The front axle of a solar toy car is driven by this gear, at 3.2 : 1 from a 10-tooth pinion of module 0.5, shifted by +0.35 and 6.3 mm across its tips. The pinion lies parallel, 10.4 mm away and 10.5 mm under load, and its teeth run from 5.4 to 9.9 mm right of the car's middle. The axle has a seat of 2.3 mm, with a knurl of 2.38 mm, that ends at a collar 4.0 mm right of the middle. On its way there the gear must pass a wheel's knurl of 2.08 mm without damage. The housing leaves a radius of 8.6 mm, between 6.9 and 10.1 mm right of the middle. The axle needs 0.5 mN m at 830 rpm and never more than 0.6, dry. The factory presses on 100,000 a year.

Ten teeth at 3.2 : 1 call for 32, and the pinion's shift calls for −0.35 here, so that the two cancel. That also trims the tip radius to 8.3 mm, which leaves 0.3 mm to the housing. Acetal, injection moulded, gives quiet teeth that need no oil.

The toothed face is only 2 mm wide, since the housing's relief is narrow. A hub 5.5 mm long carries it: pushed against the collar, it puts the teeth 7.5 to 9.5 mm from the middle, inside the pinion's length, and keeps the thin gear from wobbling. The bore is 2.28 mm. It clears the wheel's knurl by 0.2 mm and is 0.1 mm smaller than its own knurl, which bites in and carries the torque. Between hub and rim the web is 1.2 mm thick, so that the rim cools evenly and stays round.

CAD program (FreeCAD, mm):

```python
"""Axle gear. z runs along the axle toward the car's left, from the teeth's outer face, 9.5 mm right of the car's middle, to the hub's end at the collar."""

import math
import FreeCAD as App
import Part
from FreeCAD import Vector

HUB_PRESS = 0.02
SEAT_D = 2.3
MODULE, PRESSURE_ANGLE = 0.5, 20
GEAR_TEETH = 32
HUB_SHIFT = 0.35
GEAR_TIP = 8.3
THINNING = 0.06
GEAR_FACE = 2
GEAR_HUB_D = 4.6
GEAR_HUB_L = 5.5


def involute_teeth(teeth, shift, tip, thinning=THINNING):
    """Outline of a spur gear with a tooth on +x."""
    pitch, angle = MODULE * teeth / 2, math.radians(PRESSURE_ANGLE)
    base, root = pitch * math.cos(angle), pitch - (1.25 - shift) * MODULE
    thick = MODULE * (math.pi / 2 + 2 * shift * math.tan(angle)) - thinning

    def flank(r, side, turn):
        roll = math.acos(min(base / r, 1))
        half = thick / (2 * pitch) + math.tan(angle) - angle - math.tan(roll) + roll
        a = turn + side * half
        return Vector(r * math.cos(a), r * math.sin(a), 0)

    start = max(base, root)
    step = 2 * math.pi / teeth
    edges = []
    for k in range(teeth):
        up, down = ([flank(r, side, k * step) for r in (root, start, (start + tip) / 2, tip)] for side in (-1, 1))
        if start > root:
            edges.append(Part.LineSegment(up[0], up[1]).toShape())
        edges.append(Part.Arc(up[1], up[2], up[3]).toShape())
        edges.append(Part.LineSegment(up[3], down[3]).toShape())
        edges.append(Part.Arc(down[3], down[2], down[1]).toShape())
        if start > root:
            edges.append(Part.LineSegment(down[1], down[0]).toShape())
        edges.append(Part.LineSegment(down[0], flank(root, -1, (k + 1) % teeth * step)).toShape())
    return Part.Face(Part.Wire(edges))


gear = involute_teeth(GEAR_TEETH, -HUB_SHIFT, GEAR_TIP).extrude(Vector(0, 0, GEAR_FACE))
for z in (0, GEAR_FACE):  # the web is thinner than the rim
    gear = gear.cut(Part.makeCylinder(GEAR_TIP - 2.4, 0.8, Vector(0, 0, z - 0.4)))
gear = gear.fuse(Part.makeCone(GEAR_HUB_D / 2, GEAR_HUB_D / 2 - 0.1, GEAR_HUB_L)).removeSplitter()

bore_r = (SEAT_D - HUB_PRESS) / 2
gear = gear.cut(Part.makeCylinder(bore_r, GEAR_HUB_L))
bore_ends = [e for e in gear.Edges if isinstance(e.Curve, Part.Circle) and abs(e.Curve.Radius - bore_r) < 1e-4]
gear = gear.makeChamfer(0.3, bore_ends)

result = gear
Part.show(result)
```
